This part carries the dosing head up and down. Origin: middle of its lower edge, front face; y to the rear.

- Two guide blocks bolt to its rear face at y 12, centred at x ±38, z 41, each with M4 threads on a 26 x 26 square.
- The head's side cheeks bear on its front at x ±74; M4 screws come from the rear at z 22.5 and 51.5.
- A bracket for the ball nut sits on its top edge at z 82, x ±25. The nut's axis is at y 24.5; it lifts with 700 N at most.
- Rubber stops meet its upper and lower edges at x 48.
- A home switch looks forward at x −55, z 99, from y 13.5. It must see metal in the top position and for the last 10 mm before it.
- It passes through cover slots from y −2.5 to 15, at x ±65.
- 120 a year.

The cheeks sit outside the covers and the guide blocks inside, so a flat plate through both slots is the shortest link. It is milled from 6061-T6, 160 wide, 82 high and 12 thick. That leaves 2.5 mm in front and 3 mm behind in the slots.

Eight M4 screws hold it to the blocks, with heads sunk in the front face.

The nut bracket is held by two M4 threads in the top edge, at x ±19 and mid-thickness. The nut pulls 24.5 mm behind the front edge and the screws 6 mm behind it. At 700 N each screw therefore carries 700 × 24.5 / 6 / 2 = 1.4 kN, or 163 MPa. The threads are 10 mm deep.

A tongue 16 wide and 27 high rises from the top edge at x −55 to pass the switch. Made in one piece with the plate, it cannot shift. Its roots have 5.5 mm radii, which an 11 mm or smaller cutter leaves.

CAD program (CadQuery, mm):

```python
"""Z slider, drawn with y and z as in the machine and x from the carriage's middle: the brief's origin lies at x 0, y 557, z 1311."""

from itertools import product as grid
import cadquery as cq

BOTH = (-1, 1)
G18, G12, MIXER_THREAD = 9.73, 20.96, 22.2  # G1/8, G1/2 and 7/8-14 UNF
PITCH = {3: 0.5, 4: 0.7, 5: 0.8, 6: 1, 8: 1.25, 16: 2, G18: 0.907, G12: 1.814, MIXER_THREAD: 1.814}
TAP_DRILL = {3: 2.5, 4: 3.3, 5: 4.2, 6: 5, 8: 6.8, 16: 14, G18: 8.8, G12: 19}
CLEAR = {3: 3.4, 4: 4.5, 5: 5.5, 6: 6.6, 8: 9}
COUNTERBORE = {4: 8, 5: 9.5, 6: 11}
BLOCK = {15: (34, 28, 61.4, 26, 26), 20: (44, 30, 77.5, 36, 32)}
Z_BACK = 607
Z_PLATE = 10
Z_FACE = Z_BACK - Z_PLATE
Z_RAIL_X = (-38, 38)
SLIDER_Z = 1311
SLIDER_H = 82
SLIDER_T = 12
SLIDER_W = 160
NUT_BRACKET_SCREWS = 19
SLIDER_FACE = Z_FACE - BLOCK[15][1] - SLIDER_T
SLIDER_MID = SLIDER_Z + SLIDER_H / 2
SLIDER_TOP = SLIDER_Z + SLIDER_H
Z_HOME_X, Z_FLAG_W, Z_FLAG_H = -55, 16, 27  # a tongue on the slider passes the home switch
CHEEK_X = 74
CHEEK_SCREWS = (1333.5, 1362.5, 1391.5)


def tapped(spot, size, depth):
    """Cutter for a blind thread from above; the tap drill goes three pitches further and ends in its point."""
    drill = TAP_DRILL[size]
    bottom = depth + 3 * PITCH[size]
    return (
        cq.Workplane("XZ", origin=spot)
        .polyline([
            (0, 0),
            (size / 2, 0),
            (size / 2, -depth),
            (drill / 2, -depth),
            (drill / 2, -bottom),
            (0, -bottom - 0.3 * drill),
        ])
        .close()
        .revolve(360, (0, 0), (0, 1))
    )


def block_holes(size):
    along, crosswise = BLOCK[size][3:]
    return list(grid((-along / 2, along / 2), (-crosswise / 2, crosswise / 2)))


Z_BLOCK_HOLES = [(mid + x, SLIDER_MID + z) for mid in Z_RAIL_X for z, x in block_holes(15)]
SLIDER_Y = SLIDER_FACE + SLIDER_T / 2

front = cq.Workplane("XZ", origin=(0, SLIDER_FACE, 0))
flag = front.center(Z_HOME_X, SLIDER_TOP + Z_FLAG_H / 2).rect(Z_FLAG_W, Z_FLAG_H).extrude(-SLIDER_T)
flag_roots = cq.selectors.BoxSelector(
    (Z_HOME_X - Z_FLAG_W / 2 - 1, SLIDER_FACE - 1, SLIDER_TOP - 1),
    (Z_HOME_X + Z_FLAG_W / 2 + 1, SLIDER_FACE + SLIDER_T + 1, SLIDER_TOP + 1),
)

part = (
    cq.Workplane("XY")
    .box(SLIDER_W, SLIDER_T, SLIDER_H)
    .translate((0, SLIDER_Y, SLIDER_MID))
    .union(flag)
    .edges("|Y")
    .edges(flag_roots)
    .fillet(5.5)
)
part = (
    part.copyWorkplane(front)
    .pushPoints(Z_BLOCK_HOLES)
    .cboreHole(CLEAR[4], COUNTERBORE[4], 4 + 0.5)
)
part = (
    part.copyWorkplane(front)
    .pushPoints(list(grid((-CHEEK_X, CHEEK_X), CHEEK_SCREWS[:2])))
    .hole(CLEAR[4])
)
for s in BOTH:
    part = part.cut(tapped((s * NUT_BRACKET_SCREWS, SLIDER_Y, SLIDER_TOP), 4, 10))

result = part
```
